Where the top cover of a stage light meets its sloping lens face, something must join the two and stay put when the cover is taken off for service. y runs rearwards from the light's mid-depth, z up from the floor, x from the centreline.

- Top cover: underside at z 238, front lip's inner face at y -92, with a 3 mm inside radius between them. Four M3 screws come down at x ±72.5 and ±217.5, y -82, through 2 mm of sheet.
- Lens frame: 2 mm steel, sloping at 42 degrees. Its outer face passes through y -74.4, z 229.3, where three M3 screws come up square to it at x 0 and ±189. Its upper edge is at y -70.7.
- End covers start at x ±243.
- The cover comes off repeatedly, so its threads must last.
- 2,000 a year.

The space is a wedge between a level sheet and a sloping one, and both need threads. A solid aluminium bar of that section does both jobs; a folded bracket would need seven nuts in a very tight corner.

I take an extruded 6063-T6 profile, saw it to 481 mm, then drill, tap and powder coat it with the threads masked. The length leaves 2.5 mm to each end cover.

The top face lies against the cover. The front face is at y -88.5, 0.5 mm behind the end of the cover's inside radius, so the bar doesn't ride up on the bend. The rear face underneath slopes at 42 degrees and sits flat on the lens frame.

M3 x 8 screws through 2 mm sheet get 6 mm of thread, two diameters, which suits a cover that is often removed. The three lower holes are blind, 8.5 mm deep, and stay inside the bar.

The model, in FreeCAD:

```python
"""Head rail."""

import FreeCAD as App
import Part
from FreeCAD import Vector

TOP = 240
HALF = 242.5  # half the top cover's length
SKIN = 2
BROW, LIP, LIP_R = -94, 228, 3  # the top cover's front face and the lower edge of its lips
ANGLE, PITCH = 42, 63
SLOPE = App.Placement(Vector(0, -103, 203.5), App.Rotation(Vector(1, 0, 0), ANGLE))
TONGUE_V = 43.5


def yz(v, w):
    """A point of the slope's frame, seen from the end."""
    point = SLOPE.multVec(Vector(0, v, w))
    return point.y, point.z


BROW_SCREWS = [((n - 1.5) * 145, -82) for n in range(4)]
HEAD_SCREWS = [(n * PITCH, TONGUE_V - 5) for n in (-3, 0, 3)]


def head_rail_section():
    """A bar under the top cover's brow; its sloping face is screwed on the lens frame's tongue."""
    top, front, rear = TOP - SKIN, BROW + SKIN + LIP_R + 0.5, yz(TONGUE_V + 1, 0)
    return [(front, top), (front, LIP + 2), yz(TONGUE_V - 10, 0), rear, (rear[0], top)]


def slope_holes(diameter, depth):
    """Cylinders at the head screws, square to the slope."""
    normal = SLOPE.Rotation.multVec(Vector(0, 0, 1))
    return [
        Part.makeCylinder(diameter / 2, depth, SLOPE.multVec(Vector(x, v, 0)), normal)
        for x, v in HEAD_SCREWS
    ]


brow_holes = [Part.makeCylinder(3 / 2, 14, Vector(x, y, TOP - 14)) for x, y in BROW_SCREWS]
head_holes = slope_holes(3, 7.2)
head_pilots = slope_holes(2.5, 8.5)

points = [Vector(-(HALF - 2), y, z) for y, z in head_rail_section()]
section = Part.Face(Part.makePolygon(points + points[:1]))
bar = section.extrude(Vector(2 * (HALF - 2), 0, 0))

result = bar.cut(brow_holes).cut(head_holes).cut(head_pilots)
Part.show(result)
```
